This is the fixed housing round the last joint of a robot arm, just above the tool flange. It ties a strain wave gear set to the flange's bearing.

Measure from the seat of the gear set's toothed ring toward the tool. The ring is 50 mm outside and is screwed down through six M3 holes on a 44 mm circle. Its thin cup turns inside your part to 18.5 mm, and needs 38 mm of room. A hub follows, and then a crossed roller bearing of 25 x 41 x 8, which begins at 22.5. Its outer ring is split, so it must be clamped endways: a cap with a 1.8 mm spigot does that, on eight M2.5 screws on a 47 mm circle.

Your part hangs from a plate with a 50 mm bore. That plate's underside is at 8 mm and its top at -3 mm, so its bore also takes the lower half of the toothed ring and centres it. Four M3 screws come down through the plate on a 60 mm circle. The joint peaks at 18 N m, and a side load of 170 N acts 102.5 mm beyond the bearing's middle. 300 a year.

The gear set and the bearing must share one axis. The toothed ring's seat is a flat face, which can't centre it, so the plate's bore centres both the ring and my spigot. I make that spigot and the bearing's seat concentric in one piece, turned from 6061 bar.

The top is a spigot of 49.98 mm, 8 mm long, that fills the plate's bore up to the toothed ring and carries the ring on its end. Six M3 threads sit in its wall between the 38 mm room and the outside, with 1.5 mm of metal on either side of each. A flange of 66 x 6 mm below takes the plate's four screws.

The bearing sits in a 41 mm bore against a shoulder of 36 mm, which holds the outer ring only. The nose ends at just under 32 mm. The cap's spigot therefore touches the ring while a gap of 0.35 mm is still open at the face, and all the clamping goes into the bearing.

The body is 54 mm outside, which leaves 6.5 mm round the bearing. The M2.5 threads fit in that, with 1.75 mm to the seat. The side load's 17 N m is small for such a wall.

The part in build123d (millimetres):

```python
"""Wrist nose. z = 0 is the toothed ring's seat and z runs toward the tool, so the part is drawn upside down.

WRIST_BOTTOM, NOSE_END and J6_GEAR_Z are heights from the wrist's centre, 46 above that seat, with up as plus.
"""

import math
from typing import NamedTuple
from build123d import *

PITCH = {2.5: 0.45, 3: 0.5, 4: 0.7, 5: 0.8, 6: 1, 8: 1.25, 14: 1.5}  # ISO metric coarse, but M14 is fine


def sign(axis):
    return 1 if axis[0] == "+" else -1


def point(axis, at, spot=(0, 0)):
    return Vector({"X": (at, *spot), "Y": (spot[0], at, spot[1]), "Z": (*spot, at)}[axis[-1]])


def toward(axis, at, spot=(0, 0)):
    """A place whose z looks along that axis."""
    return Plane(point(axis, at, spot), point(axis, 0, (1, 0)), point(axis, sign(axis))).location


def ring(pcd, count, start=0, centre=(0, 0)):
    return polar(pcd / 2, [start + 360 * k / count for k in range(count)], centre)


def polar(radius, angles, centre=(0, 0)):
    return [(centre[0] + radius * math.cos(math.radians(a)), centre[1] + radius * math.sin(math.radians(a))) for a in angles]


def turned(*outline):
    """A body of revolution about z, from its outline in radius and height."""
    with BuildPart() as part:
        with BuildSketch(Plane.XZ):
            with BuildLine():
                Polyline(*outline, close=True)
            make_face()
        revolve(axis=Axis.Z)
    return part.part


def eased(*outline, lead=0.5):
    """The outline, which runs anticlockwise, with a chamfer at each square outside corner off the axis."""
    points = []
    for a, b, c in zip(outline[-1:] + outline[:-1], outline, outline[1:] + outline[:1]):
        u, v = Vector(b) - Vector(a), Vector(c) - Vector(b)
        sharp = b[0] and u.normalized().cross(v.normalized()).Z > 0.99 and min(u.length, v.length) > 2 * lead
        points += [tuple(Vector(b) - u.normalized() * lead)[:2], tuple(Vector(b) + v.normalized() * lead)[:2]] if sharp else [b]
    return points


class Holes(NamedTuple):
    """Drilled, tapped or reamed holes. With a head, "at" is the seat of a counterbore that is cleared "sunk" high."""

    axis: str
    at: float
    spots: list
    d: float
    depth: float
    how: str = "drill"
    head: float = 0
    sunk: float = 0

    def places(self, lift=0):
        return [toward(self.axis, self.at + sign(self.axis) * lift, spot) for spot in self.spots]

    @property
    def core(self):
        return {"drill": self.d, "ream": self.d - 0.2}.get(self.how) or round(self.d - PITCH[self.d], 1)

    @property
    def drilled(self):
        return self.depth + {"drill": 0, "ream": 1}.get(self.how, 2.5 * PITCH.get(self.d, 0))

    def cutters(self):
        top = [(self.head / 2, self.sunk), (self.head / 2, 0), (self.d / 2, 0)] if self.head else [(self.d / 2, self.sunk)]
        pilot = [(self.core / 2, -self.depth), (self.core / 2, -self.drilled)] if self.how != "drill" else []
        hole = turned((0, self.sunk), *top, (self.d / 2, -self.depth), *pilot, (0, -self.drilled))
        return [place * hole for place in self.places()]


def tapped(axis, at, spots, m, depth, sunk=0):
    return Holes(axis, at, spots, m, depth, "tap", 0, sunk)


def machine(*features, tilt=0):
    """Cuts the features from the part that is being built; tilt: the angle about x at which it lies for them."""
    add([Rot(-tilt, 0, 0) * cutter for feature in features for cutter in feature.cutters()], mode=Mode.SUBTRACT)


class CupSet(NamedTuple):
    """A strain wave component set. z = 0 is the circular spline's seat; the cup stands above it, and the input's hub hangs below."""

    name: str
    ratio: int
    od: float
    width: float
    pcd: float
    teeth: float
    cup: float
    boss: float
    boss_t: float
    bore: float
    boss_pcd: float
    hub: float
    hub_l: float
    shaft: float
    grams: tuple

    @property
    def holes(self):
        return ring(self.pcd, 6, 30)

    @property
    def boss_holes(self):
        return ring(self.boss_pcd, 6, 30)

    @property
    def set_screws(self):
        """Of each: its angle, its height, and the radii of its tip and its head."""
        r = self.shaft / 2
        return [(angle, -(self.width + self.hub_l) / 2, tip, tip + 4) for angle, tip in ((0, r - SHAFT_FLAT), (90, r))]


J6_GEAR = CupSet("high-torque cup component set 14, 50 to 1, 7 N m", 50, 50, 6, 44, 35.6, 18.5, 23, 3, 11, 17, 14.6, 10, 6, (45, 18, 27))
J6_BEARING = (25, 41, 8)
SHAFT_FLAT = 0.5
SLIDE = 0.02
WRIST_BOTTOM = -43
PLATE_T = 11
NOSE_D, NOSE_END, NOSE_FLANGE_D, NOSE_FLANGE_T, NOSE_SCREWS = 54, -85, 66, 6, ring(60, 4, 45)
NOSE_CAP = 6.7
CAP_SCREWS = ring(47, 8, 22.5)
CAP_NIP = 0.35
J6_GEAR_Z = WRIST_BOTTOM - J6_GEAR.width / 2  # the circular spline's seat; the parts of J6 are measured downward from it
CUP_ROOM = 38
BEARING_SHOULDER = 36
J6_HUB = (28, 4, 4.5, 2.5)
J6_BEARING_Z = J6_GEAR.cup + J6_HUB[1]
J6_CAP_Z = J6_GEAR_Z - NOSE_END - NOSE_CAP
NOSE_FLANGE_Z = J6_GEAR_Z - WRIST_BOTTOM + PLATE_T


def nose_outline():
    """Its spigot carries the circular spline, in the wrist plate's bore."""
    spigot, seat, end, under = (J6_GEAR.od - SLIDE) / 2, J6_BEARING[1] / 2, J6_CAP_Z - CAP_NIP, NOSE_FLANGE_Z + NOSE_FLANGE_T
    outside = [(spigot, 0), (spigot, NOSE_FLANGE_Z), (NOSE_FLANGE_D / 2, NOSE_FLANGE_Z), (NOSE_FLANGE_D / 2, under), (NOSE_D / 2, under), (NOSE_D / 2, end)]
    inside = [(seat, end), (seat, J6_BEARING_Z), (BEARING_SHOULDER / 2, J6_BEARING_Z), (BEARING_SHOULDER / 2, J6_BEARING_Z - 2), (CUP_ROOM / 2, J6_BEARING_Z - 2)]
    return eased((CUP_ROOM / 2, 0), *outside, *inside)


NOSE_SPLINE_THREADS = tapped("-Z", 0, J6_GEAR.holes, 3, 8.5)
NOSE_FLANGE_THREADS = tapped("-Z", NOSE_FLANGE_Z, NOSE_SCREWS, 3, NOSE_FLANGE_T)
NOSE_CAP_THREADS = tapped("+Z", J6_CAP_Z - CAP_NIP, CAP_SCREWS, 2.5, 7)

with BuildPart() as nose:
    add(turned(*nose_outline()))
    machine(NOSE_SPLINE_THREADS, NOSE_FLANGE_THREADS, NOSE_CAP_THREADS)

result = nose.part
```
